At the stern of a dredging crawler, slurry passes from a flexible hose inside the hull to the customer's shore line. This pipe joins the two and takes the shore line's pull into the hull.

From the pipe's front mouth, going back:

- A 3 in (76.2 mm) soft hose cuff covers the first 48 mm, with a 25 mm wide clip from 17 to 42 mm. It must not slide off at 3 bar.
- Two hull plates, 4.76 mm thick, start at 60 and 95 mm.
- At 175 mm a weld-on cam coupling begins, with a neck 76.2 mm outside and 63.5 mm inside. It is 75 mm long.
- The shore line can pull with 7 kN in any direction at the coupling's end.
- Water with sand, 100 m3/h. 40 pipes a year.

Hose and coupling both want 76.2 mm outside, and the coupling's neck is 63.5 mm inside. I keep both sizes over the full 175 mm, so sand meets no step at the butt weld.

That leaves a 6.35 mm wall. The worst pull is sideways: 7 kN acts 150 mm behind the rear plate, 1.05 kN m on 22,500 mm3, or 47 MPa. S235 is ample and welds to plates and coupling alike. The spare wall is there for wear.

At 3 bar the water pushes the hose off with 0.3 × 4,560 = 1.4 kN. So the mouth has a bead 2 mm high: it rises gently over 9 mm, which lets the cuff slide on, and drops within 3 mm. The clip then squeezes the hose behind it. I turn the pipe from thicker tube and leave the bead standing, which saves a rolled or welded ring.

The model, in FreeCAD:

```python
"""Outlet pipe. z = 0 is its spigot's mouth; the bead keeps the hose on."""

import FreeCAD as App
import Part
from FreeCAD import Vector

SPIGOT_D = 76.2
PIPE_BORE = 63.5
PIPE_X = (750, 925)
BEAD = 2


def half_section(points):
    """(radius, z) points, ready to revolve about z."""
    corners = [Vector(x, 0, z) for x, z in points]
    return Part.Face(Part.makePolygon(corners + corners[:1]))


r, bore, length = SPIGOT_D / 2, PIPE_BORE / 2, PIPE_X[1] - PIPE_X[0]
pipe = half_section([(bore, 0), (r, 0), (r + BEAD, 9), (r, 12), (r, length), (bore, length)]).revolve(
    Vector(0, 0, 0), Vector(0, 0, 1), 360
)

result = pipe
Part.show(result)
```
